Job: the inner half of a drive sprocket for a small linked track, 8,000 a year. Positions are along the axis, outward from the rail.

The track has 8 mm pitch and round knuckles 3.4 mm across, centred on the pins. Its links have a window from 12.7 to 16.7 where your teeth run. One turn must lay down 160 mm. Guide horns on the links pass between 19.4 and 31.2 and reach in to about 19 mm from the axis.

A brass hexagon, 11 across flats, comes through from the rail side and ends at 22; a 7 mm round nose continues to 33. The outer half, with its own row of teeth, butts against yours at 24.3. The two rows must stay in phase however the halves are put together. Stall torque is 0.47 N m either way. Dry indoor use.

160 mm a turn at 8 mm pitch means 20 teeth on a 51.1 mm pin circle. The shape is a toothed ring, spokes and a hub with a flat back, so it moulds in ABS with a plain two-part tool.

The teeth are 2.2 mm thick in the 4 mm window, with 0.9 mm each side. The root radius of 23.7 mm leaves the knuckles about 0.2 mm clear. If one tooth takes the whole 18 N at stall, its root sees about 6 MPa in bending.

Ten spokes 1.8 mm wide rise to the hub as ribs. They slope inward and so stay clear of the horns. The hub's hexagon socket has 0.2 mm of slip and ends on the brass shoulder at 22. Beyond the joint stands a 10 mm square spigot, 6 mm high, for the outer half. Twenty teeth divide by four, so any of the four ways round keeps the rows in phase.

The model, in CadQuery:

```python
"""Inner sprocket."""

import math
import cadquery as cq

WALL = 2
DRAFT = 1
FIT_DRAFT = 0.6
LEAD_IN = 0.4  # chamfer where one piece enters another
TRACK_GAP = 2.5
WINDOW_Y0 = 10.2
WINDOW_Y1 = 14.2
TEETH, SPOKES = 20, 10
TIP_R, ROOT_R, TOOTH_ROOT, TOOTH_TIP, TOOTH_ROUND, TOOTH_T = 27.5, 23.7, 4.1, 1.4, 0.6, 2.2
INNER_RING_Z = TRACK_GAP + (WINDOW_Y0 + WINDOW_Y1 - TOOTH_T) / 2
DRUM_R0 = 18.2
SPOKE_W = 1.8
SPOKE_SINK = 0.3
INNER_HUB_D = 16
SLIP = 0.2
SPIGOT = 10
SPIGOT_H = 6
SPIGOT_R = 2
COUPLING_AF = 11
HEX_Z1 = 22
NOSE_BORE = 7.1
JOINT_Z = HEX_Z1 + 2.3  # where the sprocket's halves meet


def lean(height, angle=DRAFT):
    """How far a drafted wall moves over that height."""
    return height * math.tan(math.radians(angle))


def section(*points):
    """Half section of a round piece, from (radius, z) corners."""
    return cq.Workplane("XZ").polyline(points).close()


def toothed_ring(bore_r):
    """The links' knuckles seat between the teeth."""
    foot = ROOT_R - 0.3
    plane = cq.Workplane("XY", origin=(0, 0, INNER_RING_Z))
    tooth = (
        plane.polyline([(foot, -TOOTH_ROOT / 2), (TIP_R, -TOOTH_TIP / 2), (TIP_R, TOOTH_TIP / 2), (foot, TOOTH_ROOT / 2)])
        .close()
        .extrude(TOOTH_T)
        .edges("|Z and >X")
        .fillet(TOOTH_ROUND)
    )
    ring = plane.circle(ROOT_R).circle(bore_r).extrude(TOOTH_T)
    for i in range(TEETH):
        ring = ring.union(tooth.rotate((0, 0, 0), (0, 0, 1), i * 360 / TEETH))
    return ring


face, tube, rib_top = INNER_RING_Z + TOOTH_T, INNER_HUB_D / 2, JOINT_Z - WALL

# spokes, which rise to the hub as ribs
spokes = (
    cq.Workplane("XY", origin=(0, 0, INNER_RING_Z))
    .polarArray((DRUM_R0 + tube) / 2, 90, 360, SPOKES)
    .rect(DRUM_R0 - tube + WALL, SPOKE_W)
    .extrude(JOINT_Z - INNER_RING_Z, taper=DRAFT)
    .intersect(
        section((0, INNER_RING_Z), (ROOT_R, INNER_RING_Z), (DRUM_R0 + SPOKE_SINK, face), (tube - 1, rib_top), (0, rib_top)).revolve()
    )
)

hub = section((0, INNER_RING_Z), (tube, INNER_RING_Z), (tube - lean(JOINT_Z - INNER_RING_Z), JOINT_Z), (0, JOINT_Z)).revolve()

spigot = (
    cq.Workplane("XY", origin=(0, 0, JOINT_Z))
    .sketch()
    .rect(SPIGOT, SPIGOT)
    .vertices()
    .fillet(SPIGOT_R)
    .finalize()
    .extrude(SPIGOT_H, taper=FIT_DRAFT)
    .faces(">Z")
    .edges()
    .chamfer(LEAD_IN)
)

# socket for the coupling's hexagon
socket_af = COUPLING_AF + SLIP
mouth_af = socket_af + 2 * lean(HEX_Z1 - INNER_RING_Z, DRAFT / 2)
flat_to_corner = 1 / math.cos(math.pi / 6)
socket = (
    cq.Workplane("XY", origin=(0, 0, INNER_RING_Z))
    .polygon(6, mouth_af * flat_to_corner)
    .workplane(offset=HEX_Z1 - INNER_RING_Z)
    .polygon(6, socket_af * flat_to_corner)
    .loft(ruled=True)
)

# for the nose
bore, top = NOSE_BORE / 2, JOINT_Z + SPIGOT_H
nose = section(
    (0, HEX_Z1), (bore + LEAD_IN, HEX_Z1), (bore, HEX_Z1 + LEAD_IN), (bore + lean(top - HEX_Z1, FIT_DRAFT), top), (0, top)
).revolve()

wheel = (
    spokes.union(toothed_ring(DRUM_R0))
    .union(hub)
    .union(spigot)
    .cut(socket)
    .faces("<Z")
    .edges()
    .filter(lambda e: math.hypot(e.Center().x, e.Center().y) < COUPLING_AF / 2 + 1)  # the socket's mouth
    .chamfer(LEAD_IN)
    .cut(nose)
)

result = wheel
```
